- Left arm of a small robot: a one-piece hand and forearm that waves and carries nothing.
- Datum: pivot axis (along y); x outward, y back, z up, mm. It swings from 80° down to 30° up.
- Its own servo sits in the root: case 22.3 x 11.8, 15.5 deep below the ears, lying along x, shaft backwards on the pivot, ears at y 5.75, ear screws x −8.65 and 19.15. The lead leaves at the inner end, y −5.75, and must go upward.
- Bearing block enters from the front, y −15.85: 8.4 wide, x 4.2 to −15, 5 thick, 7.85 inward of x −6.9. Its 2 mm screw comes from above at x −9.5, y −11.25.
- Fork round the root: base 15.6 inward of the pivot, pin pad at y −16.35, rear cheek at 17.25.
- Tip no further than x 70.
- Servo stall 0.18 N m; knocks from children; up to 50 °C.
- 40 a year.

The root is built round the servo: 16 mm high and 21.6 mm deep, with a round tail that reaches 15 mm inward and so clears the fork's base by at least 0.6 mm at every angle.

Beyond the servo there is nothing to carry, so the blade thins in a curve to a blunt tip 61 mm out. It is hollow, with 1 mm skins and ribs at 10 mm pitch; a solid blade would only load the servo. One more cell lies under the outer ear screw. ABS printing makes these closed cells in one piece, which a mould couldn't.

The servo goes in from behind with its ears on the rear face. Its lead and plug are laid in through the front slot before the bearing block fills it. A 4.5 mm window in the tail is open at the top, so the lead rises clear of the narrow gap to the fork. The block's screw has a sunk seat on the upper side, where a driver reaches it with the arm in place.

CAD program (build123d, mm):

```python
"""Left paddle."""

import math
from build123d import *

PLAY = 0.2  # between printed pieces
PILOT, CLEAR, PILOT_DEPTH = 1.6, 2.3, 7  # for 2 mm tapping screws
HEAD_ROOM = 4.6
CELL, SKIN = 10, 1  # thick pieces are hollow: pitch of their ribs, and thickness of ribs and skins
SERVO_L = 22.3
SERVO_AXIS = 5.9
SERVO_DOWN, SERVO_UP = 15.5, 6.8  # case below and above the ears' seat
EAR_PITCH = 27.8
COLLAR_H = 4
SERVO_LEAD_Z = -11.5
SERVO_MID = SERVO_AXIS - SERVO_L / 2
EAR_HOLES = (SERVO_MID + EAR_PITCH / 2, SERVO_MID - EAR_PITCH / 2)
COLLAR_TOP = SERVO_UP + COLLAR_H
POCKET_L, POCKET_W, POCKET_CORNER = 23.8, 12.7, 1  # micro servo pocket, for cases up to 22.8 x 12.2
PILOT_WALL = 1  # between an ear screw's pilot and the pocket or its groove
POCKET_FAR = EAR_HOLES[1] + PILOT / 2 + PILOT_WALL
POCKET_MID, POCKET_NEAR = POCKET_FAR + POCKET_L / 2, POCKET_FAR + POCKET_L
LEAD_NOTCH_W, LEAD_GROOVE = 5, 2.5  # the lead's notch before the pilot, and the depth of its groove beside the pilot
PLUG_SLOT = 8.4  # passes a servo plug
LEAD_WINDOW = 4.5  # across the lead where it leaves the case
CHEEK_OFF = COLLAR_TOP + 0.7  # ears' seat to the rear cheek
END_PLAY = 0.5
LINK_W, LINK_D, LINK_END = 16, 21.6, 15  # legs and paddles: width, depth, and round end beyond the axis
BLOCK_TAIL_T = LINK_D + SERVO_LEAD_Z - LEAD_WINDOW / 2
BLOCK_SCREW = (9.5, 5.9, 4.6)  # under its screw's head
THIN_FLOOR_X = 6.3  # from here on the pocket's floor is thin
FORK_GAP = 34.5
ARM_BACK_Y = FORK_GAP / 2 - CHEEK_OFF
ARM_LEAD_Y = ARM_BACK_Y + SERVO_LEAD_Z
ARM_TOP = [(38, 8), (49, 7.4), (57.6, 5.5)]
ARM_TIP = (61, 1.5)
ARM_PALM = [(56.6, -3), (46, -3.2), (38, -4.3), (29, -6.4), (20, -8)]
ARM_CELLS_X = 26.5  # middle of the first cell
RIB = 1.2
X = Vector(1, 0, 0)
Y = Vector(0, 1, 0)
BOTTOM = (Align.CENTER, Align.CENTER, Align.MIN)
CUT = Mode.SUBTRACT


def both(size, middle=0):
    return middle - size / 2, middle + size / 2


def block(xs, ys, zs, mode=Mode.ADD):
    """A box between three pairs of limits."""
    with Locations(tuple(sum(pair) / 2 for pair in (xs, ys, zs))):
        Box(*(abs(b - a) for a, b in (xs, ys, zs)), mode=mode)


def rod(start, way, d, length, mode=Mode.ADD):
    """A boss, or with CUT a hole, from start along way."""
    with Locations(Plane(start, z_dir=way)):
        Cylinder(d / 2, length, align=BOTTOM, mode=mode)


def across(y):
    """The plane at y whose x and y are the robot's x and z; its normal points forward."""
    return Plane.XZ.offset(-y)


ARM_SERVO = Plane((0, ARM_BACK_Y, 0), x_dir=-X, z_dir=Y)


def lead_groove(seat, side, depth):
    # The lead goes in ahead of its servo. It leaves the case into a notch, which leaves it 1.9 with the case held to the far end,
    # and runs on round the ear screw's pilot into a groove at that side
    wall, floor, edge = PILOT / 2 + PILOT_WALL, POCKET_NEAR + LEAD_GROOVE, POCKET_W / 2
    nose, flank = EAR_HOLES[0] - wall, wall * math.tan(math.radians(22.5))
    corners = [(0, -LEAD_NOTCH_W / 2), (nose, -LEAD_NOTCH_W / 2), (nose, flank), (floor, flank + floor - nose), (floor, edge), (0, edge)]
    with BuildSketch() as groove:
        Polygon(*[(x, side * y) for x, y in corners][::side], align=None)
    extrude(seat * groove.sketch, amount=-depth, mode=CUT)


def servo_pocket(seat, side=1):
    # pocket for a micro servo's case, with the pilots of its ear screws
    with BuildSketch() as opening:
        with Locations((POCKET_MID, 0)):
            RectangleRounded(POCKET_L, POCKET_W, POCKET_CORNER)
    extrude(seat * opening.sketch, amount=-SERVO_DOWN - END_PLAY, mode=CUT)
    lead_groove(seat, side, LEAD_WINDOW / 2 - SERVO_LEAD_Z)
    for x in EAR_HOLES:
        rod(seat.from_local_coords((x, 0, 0)), -seat.z_dir, PILOT, PILOT_DEPTH, CUT)


def pivot_seat(seat):
    front = seat.offset(-LINK_D)
    # beside the pivot the pocket's floor is thin
    with Locations(front * Pos(-THIN_FLOOR_X, 0, RIB)):
        Box(-POCKET_FAR - THIN_FLOOR_X, POCKET_W, LINK_D / 2, align=(Align.MAX, Align.CENTER, Align.MIN), mode=CUT)
    # slot for the pivot block, which its screw draws against one wall; the servo's plug and lead are laid in through it first
    with BuildSketch() as slot:
        with Locations((LINK_END / 2, -PLAY / 2)):
            SlotCenterToCenter(LINK_END, PLUG_SLOT + PLAY)
    extrude(front * slot.sketch, amount=BLOCK_TAIL_T + PLAY, mode=CUT)
    with Locations(front * Pos(LINK_END, 0, 0)):  # blunts the slot's lips
        Box(4 * SKIN, LINK_W, BLOCK_TAIL_T + PLAY, align=BOTTOM, mode=CUT)
    rod(front.from_local_coords(BLOCK_SCREW), -front.y_dir, CLEAR, BLOCK_SCREW[1], CUT)
    rod(front.from_local_coords(BLOCK_SCREW), front.y_dir, HEAD_ROOM, LINK_W, CUT)


r = LINK_W / 2
with BuildPart() as paddle:
    with BuildSketch(across(ARM_BACK_Y)) as side:
        with BuildLine():
            ThreePointArc((r - LINK_END, -r), (-LINK_END, 0), (r - LINK_END, r))
            Line((r - LINK_END, r), ARM_TOP[0])
            back = Spline(*ARM_TOP, tangents=((1, 0), (1, -0.35)))
            Spline(ARM_TOP[-1], ARM_TIP, ARM_PALM[0], tangents=(back % 1, (-1, 0)), tangent_scalars=(1.1, 1.1))
            Spline(*ARM_PALM, tangents=((-1, 0), (-1, 0)))
            Line(ARM_PALM[-1], (r - LINK_END, -r))
        make_face()
    extrude(amount=LINK_D, dir=-Y)
    with BuildSketch(across(ARM_BACK_Y - SKIN)):  # cells in the blade
        with Locations((ARM_CELLS_X, 0)):
            with GridLocations(CELL, 0, 4, 1, align=(Align.MIN, Align.CENTER)):
                Rectangle(CELL - SKIN, LINK_W)
        for shift in (Pos(0, SKIN), Pos(0, -SKIN), Pos(-3 * SKIN, 0)):
            add(shift * side.sketch_local, mode=Mode.INTERSECT)
    extrude(amount=LINK_D - 2 * SKIN, dir=-Y, mode=CUT)
    # cell under the outer ear's screw
    block((SKIN - POCKET_FAR, ARM_CELLS_X - (CELL + SKIN) / 2), (ARM_BACK_Y - LINK_D + SKIN, ARM_BACK_Y - PILOT_DEPTH - SKIN), both(POCKET_W), CUT)
    servo_pocket(ARM_SERVO)
    pivot_seat(ARM_SERVO)
    # window for the lead; it runs out at the top, so that the lead rises clear of the fork's base
    block((-LINK_END, POCKET_CORNER - POCKET_NEAR), both(LEAD_WINDOW, ARM_LEAD_Y), (-PLUG_SLOT / 2, r), CUT)

result = paddle.part
```
